The flight computers of a small aircraft sit in a printed plastic tub, 180 × 180 mm outside with 6.5 mm corner radii. It needs a removable lid. From the tub's centre, eight M4 inserts lie at 0 and ±83.5 mm in both directions, all but the middle one. Inside them a foam cord runs round, 13 mm in from the edge and standing 1.3 mm proud; the lid has to press it flat along its whole length.

The pilot's helper must see the status lamps with the lid on. They lie in a row along x, 4 mm above the centre and about 110 mm long. A clear pane of 140 × 36 mm will be bonded over your opening from outside, and it wants at least 6 mm of land all round. The box stands in dew, dust and sun. 40 a year.

Sealing is this lid's real task: between screws 83.5 mm apart it has to stay flat against the foam. A 3 mm sheet of 5052-H32 is stiff enough to do that without ribs or folds. It also resists wet weather well, and doesn't creep under the screws in the sun as a plastic lid could.

At this volume a flat laser-cut blank needs no tooling. The outline follows the tub, 180 × 180 mm with 6.5 mm corners, and eight 4.5 mm holes take the M4 screws. They lie outside the foam, so none of them needs a seal of its own.

The lamp opening is 124 × 20 mm, centred 4 mm above the middle. It shows the whole row with 7 mm over at each end, and leaves the pane 8 mm of land all round for its bond. Its corners are rounded to 4 mm. Tumbling removes burrs that would cut the foam, and black powder coat finishes it.

The model, in build123d:

```python
"""Avionics cover."""

from dataclasses import dataclass
from build123d import *

CLEARANCE = {3: 3.4, 4: 4.5, 5: 5.5, 6: 6.6, 8: 9, 10: 11}


@dataclass(frozen=True)
class Case:
    """A printed tub under a flat lid: the tub's outside sizes, the lid's thickness, the screws along width and length, and the height of the glands."""
    width: float
    length: float
    height: float
    lid: float
    screws: tuple
    gland_z: float


CASE_CORNER = 6.5
AVIONICS_BOX = Case(180, 180, 52, 3, (3, 3), 27)
BOARD_Y = -20
LAMP_Y = 24
LAMP_WINDOW = (124, 20)
WINDOW_CORNER = 4


def case_outline(case, inset=0, corner=CASE_CORNER):
    with BuildSketch() as outline:
        RectangleRounded(case.width - 2 * inset, case.length - 2 * inset, corner)
    return outline.sketch


def lid_screws(case):
    """Evenly spaced round the rim, outside the seal."""
    across, along = [[(size - 2 * CASE_CORNER) * (k / (count - 1) - 0.5) for k in range(count)] for size, count in zip((case.width, case.length), case.screws)]
    return [(x, y) for x in across for y in along if x in (across[0], across[-1]) or y in (along[0], along[-1])]


case = AVIONICS_BOX
holes = ()
windows = [((0, BOARD_Y + LAMP_Y), LAMP_WINDOW)]

with BuildPart() as part:
    with BuildSketch():
        add(case_outline(case))
        for point, d in [*[(screw, CLEARANCE[4]) for screw in lid_screws(case)], *holes]:
            with Locations(point):
                Circle(d / 2, mode=Mode.SUBTRACT)
        for point, size in windows:
            with Locations(point):
                RectangleRounded(*size, WINDOW_CORNER, mode=Mode.SUBTRACT)
    extrude(amount=case.lid)

result = part.part
```
